An electrical cabinet's door, 576 x 1,164 mm, closes against a sealed frame. This part is the frame's upright, one at each side of the door. Depths are from the door's outer face, widths from its edge.

- In front: the cabinet's 2.28 mm sheet, flush with the door's face. It starts 3 mm outside the door's edge.
- The door's flanges end 16 mm deep. They press into a sponge strip, 12 x 3 mm, stuck to the frame.
- A latch tongue, 19 mm wide, hooks behind one upright; its front is 21.3 mm deep.
- Top and bottom: horizontal ledges, their outer sides 6.2 mm beyond the door, with sealing faces 18.2 mm deep. The strip must run on without a step.
- Room: from 13 mm outside the door's edge to 18 mm inside it.
- Load: 200 N on the tongue when someone tugs at the shut door.
- 120 a year, for workshop air with dust.

The strip needs a face behind the door, and the latch needs an edge to hook on. One steel angle gives both. I use S235 angle, 19.05 x 19.05 x 3.175 mm, sawn to length and welded behind the cabinet's sheet.

One leg runs inward from the sheet, so its heel lies 2.28 + 19.05 = 21.3 mm deep, just where the tongue passes. The other leg turns in behind the door. Its face is 18.2 mm deep, so the flange squeezes the 3 mm strip by 0.8 mm. It offers 15.9 mm of width for the 12 mm strip.

If the tug came on the very edge of that leg, and only the tongue's width resisted, the root would see 200 x 15.9 / (19 x 3.175^2 / 6) = 100 MPa, under half of yield.

Both ends are mitred at 45 degrees, 1,176.4 mm apart at the heel. The uprights then meet the horizontal ledges in one plane, and the strip turns the corner without a step.

The part in FreeCAD (millimetres):

```python
"""Upright ledge.

The origin is on the heel at mid-length, 21.3 mm behind the door's outer face and 6.2 mm outside its edge.
x runs in behind the door, y forward to the cabinet's sheet, z along the upright.
"""

import FreeCAD as App
import Part
from FreeCAD import Vector

SIDES = (-1, 1)  # the two ends, along z
DOOR_GAP = 3
LEDGE = 19.05
LEDGE_T = 3.175
CABINET_TOP = 1435
CABINET_HEEL = 185
CABINET_RIM = 40
CABINET_DOOR_H = CABINET_TOP - CABINET_HEEL - 2 * CABINET_RIM - 2 * DOOR_GAP
LEDGE_Y = CABINET_DOOR_H / 2 + DOOR_GAP + LEDGE_T  # heels of the angles


def sketch(corners):
    """A face through (x, y, z) corners."""
    points = [Vector(*c) for c in corners]
    return Part.Face(Part.makePolygon(points + points[:1]))


half = LEDGE_Y

angle = sketch([
    (0, 0, -half),
    (LEDGE, 0, -half),
    (LEDGE, LEDGE_T, -half),
    (LEDGE_T, LEDGE_T, -half),
    (LEDGE_T, LEDGE, -half),
    (0, LEDGE, -half),
]).extrude(Vector(0, 0, 2 * half))

for s in SIDES:  # mitres
    wedge = sketch([(0, 0, s * half), (LEDGE, 0, s * (half - LEDGE)), (LEDGE, 0, s * half)])
    angle = angle.cut(wedge.extrude(Vector(0, LEDGE, 0)))

result = angle.removeSplitter()
Part.show(result)
```
